This is the floor of a small camera quadcopter that must stay under 250 g. 100 are needed a year. Datum: frame centre, x toward the tail, y to the right.

- Four rotor arms, 12 mm wide at the root, lie on it at 52.1° either side of the x axis, fore and aft. Each has an M3 screw from below, 24.5 mm out; a fifth is at the centre.
- Each arm lifts with 5.3 N, 79.8 mm out.
- 2 mm dowels: x = ±5.5, on the x axis. They line this plate up with the arm key, which lies on it between the arm roots, and with the middle plate, which clamps key and arms from above.
- M3 standoffs: (−32, ±6.5), (22, ±14), (65, ±9).
- Video unit: 25.5 mm square pattern centred at x = 42, on grommets for 3 mm holes.
- Two camera side plates, 2 mm thick, centred on y = ±11: tabs from x = −51 to −46, and a hook bearing at x = −58. They take nose impacts.
- A USB-C plug, grip 12.35 × 6.5 mm with the long side across, enters from below at (18.25, −4.25).

The plate joins everything, so its outline follows the loads: a narrow spine from nose to tail, with four lobes under the arms. The lobes reach almost 30 mm from the centre, past the screws at 24.5 mm, so that each arm is held on both sides of its screw.

I route it from 2 mm phenolic laminate. The sheet is light and insulating, and a hundred a year doesn't pay for a die. Windows between the load paths save mass; their corners are rounded for the cutter.

The camera plates' tabs get slots of 5.1 × 2.1 mm, 0.05 mm of play a side. Round reliefs sit in the slots' long sides, so the end faces that take a nose impact stay flat. The hook gets a notch open at the nose.

The USB window is 13.4 × 7.5 mm, about 0.5 mm clear on each side. Dowel holes are 2.05 mm, a slip fit. There are also M2 holes round the centre and a 20 mm square pattern in the rear bay.

The model, in build123d:

```python
"""Bottom plate."""

import math
from build123d import *

PLATE_T = 2
STANDOFF_L = 20
EDGE_BREAK = 0.4
M2_CLEAR = 2.2
M3_CLEAR = 3.2
TAB_PLAY = 0.05  # a side, along and across the camera plates' tabs
DOGBONE_R = 0.8  # relief in the corners of tabs and slots
MOTOR_X = 49
MOTOR_Y = 63
ROTORS = {"front left": (-1, -1, -1, 78), "front right": (-1, 1, 1, 255), "rear right": (1, 1, -1, 78), "rear left": (1, -1, 1, 259)}
FRONT_POST = (-32, 6.5)
MIDDLE_POST = (22, 14)
REAR_POST = (65, 9)
POSTS = [(x, side * y) for x, y in (FRONT_POST, MIDDLE_POST, REAR_POST) for side in (-1, 1)]
STACK_PITCH = 25.5  # 25.5 x 25.5 M2 flight controller and video unit pattern
SMALL_PITCH = 20  # 20 x 20 M2 pattern
BAY_X = 42  # middle of the rear bay
ARM_SCREW_R = 24.5
DOWELS = [(side * 5.5, 0) for side in (-1, 1)]  # they clock the key and the middle plate to the bottom plate
DOWEL_SLIP_D = 2.05  # in the two plates
BOTTOM_TAIL = [(56, 17, 3), (69.5, 11, 4), (71, 0, 10)]
BOTTOM_HALF = [(-62, 0, 20), (-60.5, 14.5, 1.5), (-19.5, 14.5, 1.5), (-21.5, 21.5, 3), (-14, 26.5, 3), (-5.5, 17, 2), (0, 22.5, 3), (5.5, 17, 2), (14, 26.5, 3),
               (21, 21.5, 3), (23, 18, 2), (30.5, 17, 3), (33.5, 13.5, 2), (50, 13.5, 2), *BOTTOM_TAIL]
BOTTOM_WINDOWS = [  # in pairs
    [(-48, 6.5, 1), (-42.5, 1.2, 1), (-33, 1.2, 1), (-40.5, 10, 1)], [(-28, 1.5, 1), (-19.5, 10.5, 1), (-28, 10.5, 1)],
    [(-24.5, 1.2, 1), (-5.5, 1.2, 1), (-16.5, 9, 1)], [(0, 6, 1), (3.5, 11.5, 1), (0, 15.5, 1), (-3.5, 11.5, 1)],
    [(25, 1.2, 1), (37, 1.2, 1), (28, 5.5, 3), (25, 4.5, 1)],
    [(35, 7.5, 1), (42, 1.2, 1), (58, 1.2, 1), (62, 5, 1), (59, 7.5, 1)]]
USB_WINDOW = (7.5, 13.4, 2)  # long, wide, corner: it passes the 12.35 x 6.5 grip of a USB-C plug
BOTTOM_MID_WINDOWS = [[(-56, 0, 0), (-56, 7, 1), (-52.5, 8, 1), (-44.5, 0, 1)], [(61, 0, 1), (66, 4.5, 1), (68.5, 0, 1)]]
LOWER_TAB = (-51, -46)
NOSE_HOOK_X = -58  # the plate hooks into a notch in the nose
GROMMET_HOLE_D = 3
USB_SOCKET = (18.25, -4.25)  # upright USB-C under the board, reached through the bottom plate


def outline(corners):
    """A face through corners (x, y, radius), each rounded by its radius."""
    points, arcs = [Vector(x, y) for x, y, _ in corners], []
    for k, (p, corner) in enumerate(zip(points, corners)):
        a, b = (points[k - 1] - p).normalized(), (points[(k + 1) % len(points)] - p).normalized()
        half, r = math.radians(a.get_angle(b)) / 2, corner[2]
        if half < math.radians(89.9):
            arcs.append((p + a * r / math.tan(half), p + (a + b).normalized() * r * (1 / math.sin(half) - 1), p + b * r / math.tan(half)))
    edges = []
    for (start, middle, end), following in zip(arcs, arcs[1:] + arcs[:1]):
        if (end - start).length > 1e-6:
            edges.append(Edge.make_three_point_arc(start, middle, end))
        edges.append(Edge.make_line(end, following[0]))
    face = Face(Wire(edges))
    return face if face.normal_at().Z > 0 else -face


def flipped(corners):
    return [(x, -y, r) for x, y, r in reversed(corners)]


def both_halves(half):
    return half + flipped([c for c in half if c[1]])


def square(pitch, x=0):
    return [(x + a * pitch / 2, b * pitch / 2) for a in (-1, 1) for b in (-1, 1)]


def polar(r, degrees):
    return r * math.cos(math.radians(degrees)), r * math.sin(math.radians(degrees))


def dogbone(x, y, way_x):
    """Middle of the relief in an inside corner at x, y that is open toward way_x. It is a T-bone: the face that bears fore and aft stays whole."""
    return x + way_x * DOGBONE_R, y


def tab_slots(x0, x1):
    """The two slots for the camera plates' tabs, with reliefs in their corners."""
    long, wide = x1 - x0 + 2 * TAB_PLAY, PLATE_T + 2 * TAB_PLAY
    with BuildSketch(mode=Mode.PRIVATE) as slots:
        with Locations(*[((x0 + x1) / 2, side * (STANDOFF_L + PLATE_T) / 2) for side in (-1, 1)]):
            Rectangle(long, wide)
            with Locations(*[dogbone(a * long / 2, b * wide / 2, -a) for a in (-1, 1) for b in (-1, 1)]):
                Circle(DOGBONE_R)
    return slots.sketch


ARM_ANGLES = [math.degrees(math.atan2(sy * MOTOR_Y, sx * MOTOR_X)) for sx, sy, _, _ in ROTORS.values()]
ARM_SCREWS = [(0, 0)] + [polar(ARM_SCREW_R, a) for a in ARM_ANGLES]

with BuildPart() as plate:
    extrude(outline(both_halves(BOTTOM_HALF)), PLATE_T)
    chamfer(plate.faces().sort_by(Axis.Z)[-1].edges(), EDGE_BREAK)
    with BuildSketch():
        for window in BOTTOM_WINDOWS:
            add([outline(window), outline(flipped(window))])
        for window in BOTTOM_MID_WINDOWS:
            add(outline(both_halves(window)))
        with Locations(USB_SOCKET):
            RectangleRounded(*USB_WINDOW)
        add([tab_slots(*LOWER_TAB), tab_slots(NOSE_HOOK_X - 6, NOSE_HOOK_X)])
        with Locations(*POSTS, *ARM_SCREWS):
            Circle(M3_CLEAR / 2)
        with Locations(*square(STACK_PITCH), *square(SMALL_PITCH, BAY_X), *[polar(STACK_PITCH / math.sqrt(2), a) for a in (90, 270)]):
            Circle(M2_CLEAR / 2)
        with Locations(*square(STACK_PITCH, BAY_X)):
            Circle(GROMMET_HOLE_D / 2)
        with Locations(*DOWELS):
            Circle(DOWEL_SLIP_D / 2)
    extrude(amount=PLATE_T, mode=Mode.SUBTRACT)

result = plate.part
```
